Staff switch a robot on, isolate it, charge it and plug in a USB stick at this part, which closes a window in the rear wall of its plastic base. The window is 36 mm wide and 174 high, and M4 threads stand in the wall at (±14, ±97) mm from its centre. Four devices for standard 22 mm panel holes go in, each with a 28 mm flange in front and a nut of 27 mm across flats behind; they take hand force when plugged, pressed or turned, and 11 sets are built a year.

The window is narrow and tall, so the four devices stand in one column. A nut is 31 mm across its corners and passes the 36 mm window, so panel and devices can be wired first and put in as one unit. At a pitch of 46 there are 15 mm between nuts, enough for a socket spanner, and the outermost nuts end 85 from the centre, inside the window's 87.

The panel is 52 × 212: it covers the window by 8 at each side and 19 at the ends, where the screws are. A push bends it only across the 36 mm opening. A plug pulled out bends it lengthwise, between the screws 194 apart. But the two sockets are the outermost devices, 28 from the nearer screws' line, and a pull of 50 N there gives about 60 MPa beside the hole, against a yield strength of 190, and lifts the panel by less than 1.5 mm. So 2 mm of 5052-H32 is stiff enough.

A laser cuts outline and holes in one go: 22.5 for the devices and 5 for the M4 screws, which leaves play for the threads' positions in moulded plastic. The edges are tumbled, since hands touch them.

The model, in FreeCAD:

```python
"""Port panel."""

import FreeCAD as App
import Part
from FreeCAD import Vector

SIDES = (1, -1)  # both ways from the panel's middle


def corners(x, y, about=(0, 0)):
    return [(about[0] + i * x, about[1] + j * y) for i in SIDES for j in SIDES]


PORT_SIZE = (52, 212, 2)
PORT_PITCH = 46
PANEL_HOLE = 22.5
PORT_SCREWS = corners(14, 97)


def holes(d, spots=((0, 0),)):
    return [Part.makeCylinder(d / 2, PORT_SIZE[2] + 2, Vector(x, y, -1)) for x, y in spots]


PORT_SPOTS = [(0, PORT_PITCH * (k - 1.5)) for k in range(4)]

p = Part.makeBox(*PORT_SIZE, Vector(-PORT_SIZE[0] / 2, -PORT_SIZE[1] / 2, 0))
p = p.makeFillet(6, [e for e in p.Edges if e.BoundBox.ZLength > PORT_SIZE[2] / 2])
p = p.cut(holes(PANEL_HOLE, PORT_SPOTS))  # IEC 60947-5-1, 22 mm
p = p.cut(holes(5, PORT_SCREWS))

result = p
Part.show(result)
```
